- One of two opposed levers in an air gripper; it turns a rod's vertical stroke into grip. Datum: pivot axis at mid-width; "inward" is toward the other finger.
- Pivot: bush 7 mm outside, 10 long, pressed in.
- Cheeks: 11.975 apart; floor 8.5 below the pivot.
- Drive: a 4.95 mm roller, 14.75 inward, moving from 1.3 below the pivot to 3.95 above. It lies 2.94 to 5.88 from mid-width. Its 8 mm collar fills 2.28 to 2.94, between the rod and the arm. The opposite finger uses the other half of the width.
- Jaws: two M5 screws 11 apart, the first 5 from the tip, from the inner or outer side.
- Swing 15° out, 5° in, 150 cycles a minute, greased, dry air.
- Roller force 98 N, or 195 N if the other finger is free.
- At most 41 above the pivot. 4,000 a year.

The roller's line contact decides the material. At 98 N on 2.6 mm of width it presses at about 740 MPa, so the finger is C45 with an induction-hardened, ground fork.

The fork is 5 mm wide and open at its end. The roller can wander 0.5 mm along it, and the finger slides on from the side. Its arm is 3 mm thick and flush with one side of the post. Turned half round, the same part serves the opposite side and leaves that half of the width free. The weakest section is a prong beside the fork's round root: 195 N × 2.3 mm on 3 × 4 mm gives 56 MPa.

The post is 10.5 mm thick, which leaves 1.75 mm outside the bush, and 11.92 mm wide, ground to run between the cheeks with 0.055 mm play. It ends 31 mm above the pivot. The M5 threads go right through, so jaws fit on either side.

It is milled from flat bar in three set-ups and blackened.

CAD program (build123d, mm):

```python
"""Finger."""

from build123d import *

EDGE = 0.3  # broken edges and small lead-ins
SLOT_W = 12
FINGER_T, FINGER_W, FINGER_L = 10.5, SLOT_W - 0.08, 31
HEEL, HEEL_CHAMFER = 6, 1
ARM_T, ARM_H, ARM_REACH = 3, 2 * HEEL, 19.25
LEDGE = 0.5  # the arm's root runs across the post and stands proud of its inner face
FORK_W, FORK_X = 5, 14.5  # width, and the centre of its round root
JAW_M, JAW_SINK = 5, 6.3
JAW_FROM_TIP, JAW_PITCH = 5, 11
JAW_Z = [FINGER_L - JAW_FROM_TIP, FINGER_L - JAW_FROM_TIP - JAW_PITCH]
BUSH_SEAT_D = 7
ON_BASE = (Align.CENTER, Align.CENTER, Align.MIN)

flush = Plane.XZ.offset(FINGER_W / 2)
inner, outer = (Plane((s * FINGER_T / 2, 0, 0), x_dir=(0, s, 0), z_dir=(s, 0, 0)) for s in (-1, 1))
with BuildPart() as finger:
    # Post
    with Locations((0, 0, -HEEL)):
        Box(FINGER_T, FINGER_W, HEEL + FINGER_L, align=ON_BASE)
    chamfer(finger.edges().filter_by(Axis.Y).group_by(Axis.Z)[0].sort_by(Axis.X)[-1], HEEL_CHAMFER)

    # Ledge at the arm's root, with a lead-in on the edge that enters the slot
    with BuildSketch(inner):
        Rectangle(FINGER_W, ARM_H)
    extrude(amount=LEDGE)
    chamfer(finger.edges().filter_by(Axis.Z).group_by(Axis.X)[0].sort_by(Axis.Y)[-1], EDGE)

    # Thin arm, flush with one side; its fork slides onto the roller from the body's side
    with BuildSketch(flush) as arm:
        Rectangle(ARM_REACH, ARM_H, align=(Align.MAX, Align.CENTER))
        with Locations((-ARM_REACH, 0)):
            SlotCenterToCenter(2 * (ARM_REACH - FORK_X), FORK_W, mode=Mode.SUBTRACT)
        chamfer(arm.vertices().group_by(Axis.X)[0].sort_by(Axis.Y)[1:3], EDGE)
    extrude(amount=-ARM_T)

    # Lead-ins on both sides of the prongs, for the cheek and the roller's collar
    chamfer(finger.edges().filter_by(Axis.Z).group_by(Axis.X)[0], EDGE)

    # Seat of the bush
    with Locations(flush):
        CounterSinkHole(BUSH_SEAT_D / 2, BUSH_SEAT_D / 2 + EDGE, FINGER_W, 90)

    # Threads for the user's jaws
    with Locations(inner, outer):
        with Locations([(0, z) for z in JAW_Z]):
            CounterSinkHole(JAW_M / 2, JAW_SINK / 2, FINGER_T, 90)

result = finger.part
```
